When a robot's motor is changed, its two cables stay behind with their plugs on, and so must the piece that holds their M20 x 1.5 glands. That piece closes an entry of 54 x 19.5 mm in the flat side of the motor's cover, over a gasket. From the entry's centre, M4 threads lie at 33 mm to each side and 7.5 mm up and down; they run through the wall into the cover. The flat pad is 76 mm wide and ends 13.25 mm above the centre. The motor's casing lies 16 mm below the centre. Glands have threads 6 mm long and hexagons of 22 mm, and spanners must reach them. Water jets and oil mist strike it, and the cables tug at it. 3,000 a year.

It needs only flatness, threads and resistance to wet, so it is a plain plate of 5052 aluminium, laser cut, then drilled and tapped in a jig. It stays unpainted.

The gland's thread sets the thickness. At 6.35 mm the plate takes all 6 mm of it, four turns at 1.5 mm pitch, without a nut behind that would have to pass the entry.

The outline is 76 x 26 mm with 3 mm corners. It covers the pad's width and laps the entry by 3.25 mm above and below and 11 mm at each end, where the screws are. The lower edge stays 3 mm clear of the casing.

Glands sit 15 mm to each side of the centre. That leaves 8 mm between their hexagons with the flats facing, and 4.6 mm corner to corner. An open 22 mm spanner has jaws about 12 mm wide, which go neither there nor into the 5 mm between hexagon and casing. So the glands are tightened with the plate off the cover, and the spanner comes in from the plate's ends. The 4.5 mm screw holes lead to threads open to the inside, so they get sealing washers under the heads.

The model, in CadQuery:

```python
"""Gland plate. It stays on the robot's harness when the motor is changed.

It lies flat, with its middle at the origin and its gasket side at z = 0. X runs along the pad and Y
toward the casing; the names below call these two y and z.
"""

import cadquery as cq

GLAND_D = 20
GLAND_Y = 15
PAD_W = 76
GLAND_PLATE_H = 26
GLAND_PLATE_T = 6.35
PLATE_SCREWS, PLATE_HOLE_D = [(y, z) for y in (-33, 33) for z in (-7.5, 7.5)], 4.5


plate = (
    cq.Workplane("XY")
    .rect(PAD_W, GLAND_PLATE_H)
    .extrude(GLAND_PLATE_T)
    .edges("|Z")
    .fillet(3)
)
plate = (
    plate.cut(
        cq.Workplane("XY")
        .pushPoints(PLATE_SCREWS)
        .circle(PLATE_HOLE_D / 2)
        .extrude(GLAND_PLATE_T)
    )
    .cut(
        cq.Workplane("XY")
        .pushPoints([(-GLAND_Y, 0), (GLAND_Y, 0)])
        .circle(GLAND_D / 2)  # M20 x 1.5, EN 60423
        .extrude(GLAND_PLATE_T)
    )
)

result = plate
```
